This is the shaft of a servo motor, turning at up to 5,500 rpm with 9.4 Nm peak and 400 N across it at x = +15; x counts in mm from the flange face, output positive. A clamping hub takes a plain 14 k6 end from 0 to +30, with an M5 centre thread. A lip seal for 16 mm runs from -8 to -1. Bearings are a 6203 from -23.5 to -11.5 and a 6201 from -185 to -175, the latter held by a 12 × 1 retaining ring. Rotor sheets with a 19.02 bore fill -35 to -111, driven by a 4 × 4 × 70 key, with a 4 mm balance ring of 19 mm bore at each end. A later brake needs an 18 mm seat behind them. The encoder's 1:3 taper, 8 mm at its mouth, sits in the rear end at -196 and is drawn in by an M4 screw. 3,000 a year.

Where the 14 mm end meets the flange plane, 400 N on 15 mm gives 22 MPa of bending and 9.4 Nm gives 17 MPa of torsion: 38 MPa combined. C45 is ample, and it can be hardened under the seal. The shaft is turned from bar, the seal track induction-hardened and the journals ground between centres.

Diameters rise from both ends to a 21.5 mm collar between front bearing and rotor. From the front they are 14, 16 and 17; from the rear 11.8, 12, 18 and 19.05. So parts slide on over smaller steps, and both bearings and the rotor stop on shoulders. The 19.05 core presses into sheets and balance rings.

The key seat is 2.5 mm deep and closed at both ends, so the key can't creep. Behind the 6201 a groove 1.1 mm wide takes its ring. The rear bore has the encoder's taper first and the M4 thread beyond it, so the screw pulls the taper home.

CAD program (FreeCAD, mm):

```python
"""Shaft, drawn along z: the brief's x is z here, from the flange face at z = 0 up to the output end.

Names ending in _X count along z too; the program's own x and y lie across the shaft.
"""

import FreeCAD as App
import Part
from FreeCAD import Vector
from math import radians, tan

PITCH = {3: 0.5, 4: 0.7, 5: 0.8, 12: 1}
SEAL_BORE = 16
SEAT_X = -10
SHEET, SHEETS = 0.5, 152
STACK, STACK_X = SHEET * SHEETS, -35
STACK_MID_X, STACK_END_X = STACK_X - STACK / 2, STACK_X - STACK
CORE_BORE = 19
CORE_FIT = 0.05
ROTOR_KEY, KEY_SEAT = (70, 4, 4), 2.5  # DIN 6885 A
BALANCE_T = 4
END_D, END_L, END_CHAMFER = 14, 30, 0.8
CENTRE_D, CENTRE_THREAD = 8.1, 12.5
FRONT_BEARING, FRONT_BEARING_X = (17, 40, 12), -23.5  # 6203, floating
REAR_BEARING, REAR_BEARING_X = (12, 32, 10), -185  # 6201, locating
K5 = 0.01
COLLAR_D, BRAKE_SEAT_D, TAIL_D, TAIL_X = 21.5, 18, 11.8, -196
SHAFT_RING, SHAFT_GROOVE = (11.5, 17, 1), 1.1  # DIN 471 12 x 1
TAPER_D, TAPER_L, TAIL_THREAD = 8, 7.5, 21  # 1:3 seat of the encoder


def turned(profile):
    """A solid of revolution about z through (radius, z)."""
    points = [Vector(r, 0, z) for r, z in profile]
    face = Part.Face(Part.makePolygon(points + points[:1]))
    return face.revolve(Vector(0, 0, 0), Vector(0, 0, 1), 360)


def tap_drill(size, depth):
    """Depth of the full tap drill under a blind thread."""
    return depth + 2.5 * PITCH[size]


def blind_thread(size, depth):
    """A tapped hole from z = 0 downward, with its drill's point."""
    r, floor = (size - PITCH[size]) / 2, tap_drill(size, depth)
    return turned([(0, 1), (size / 2, 1), (size / 2, -depth), (r, -depth), (r, -floor), (0, -floor - r * tan(radians(20)))])


def shaft_profile(grinding=0.0):
    """Radius and place of the outside, from the output end; grinding is the stock on the journals."""
    end, seal = END_D / 2 + grinding, SEAL_BORE / 2 + grinding
    front, rear = (FRONT_BEARING[0] + K5) / 2 + grinding, (REAR_BEARING[0] + K5) / 2 + grinding
    core, core_x, core_end = (CORE_BORE + CORE_FIT) / 2 + grinding, STACK_X + BALANCE_T, STACK_END_X - BALANCE_T
    step, shoulder = SEAT_X + 0.5, REAR_BEARING_X + REAR_BEARING[2]
    return [(END_D / 2 - END_CHAMFER, END_L), (end, END_L - END_CHAMFER - grinding), (end, 0), (SEAL_BORE / 2 - 0.4, 0), (seal, -1), (seal, step), (front, step - 1),
            (front, FRONT_BEARING_X), (COLLAR_D / 2, FRONT_BEARING_X), (COLLAR_D / 2, core_x), (core, core_x), (core, core_end - 1), (BRAKE_SEAT_D / 2, core_end - 3),
            (BRAKE_SEAT_D / 2, shoulder), (rear, shoulder), (rear, REAR_BEARING_X - 2.5), (TAIL_D / 2, REAR_BEARING_X - 3.5), (TAIL_D / 2, TAIL_X + 0.5), (TAIL_D / 2 - 0.5, TAIL_X)]


KEY_FLOOR_R = (CORE_BORE + CORE_FIT) / 2 - KEY_SEAT


def make_rotor_key():
    """As it lies in its seat, on the shaft's +x side"""
    length, width, height = ROTOR_KEY
    x, y, z = KEY_FLOOR_R, width / 2, (length - width) / 2
    slot = Part.Wire([
        Part.LineSegment(Vector(x, y, -z), Vector(x, y, z)).toShape(),
        Part.Arc(Vector(x, y, z), Vector(x, 0, length / 2), Vector(x, -y, z)).toShape(),
        Part.LineSegment(Vector(x, -y, z), Vector(x, -y, -z)).toShape(),
        Part.Arc(Vector(x, -y, -z), Vector(x, 0, -length / 2), Vector(x, y, -z)).toShape(),
    ])
    return Part.Face(slot).extrude(Vector(height, 0, 0))


def ring(bore, outside, height):
    return turned([(bore / 2, 0), (outside / 2, 0), (outside / 2, height), (bore / 2, height)])


cone = (CENTRE_D - 5) / 2 / tan(radians(30))
shaft = turned([(0, END_L), *shaft_profile(), (0, TAIL_X)])
shaft = shaft.cut(ring(SHAFT_RING[0], END_D, -SHAFT_GROOVE).translated(Vector(0, 0, REAR_BEARING_X)))

shaft = shaft.cut(blind_thread(5, CENTRE_THREAD).translated(Vector(0, 0, END_L)))
shaft = shaft.cut(Part.makeCone(5 / 2, CENTRE_D / 2, cone, Vector(0, 0, END_L - cone)))

tail = App.Placement(Vector(0, 0, TAIL_X), App.Rotation(Vector(1, 0, 0), 180)).toMatrix()
taper = turned([(0, 0), (TAPER_D / 2, 0), (TAPER_D / 2 - (TAPER_L + 1) / 6, -TAPER_L - 1), (0, -TAPER_L - 1)])
shaft = shaft.cut(blind_thread(4, TAIL_THREAD).transformed(tail))
shaft = shaft.cut(taper.transformed(tail))

shaft = shaft.cut(make_rotor_key().translated(Vector(0, 0, STACK_MID_X)))

result = shaft
Part.show(result)
```
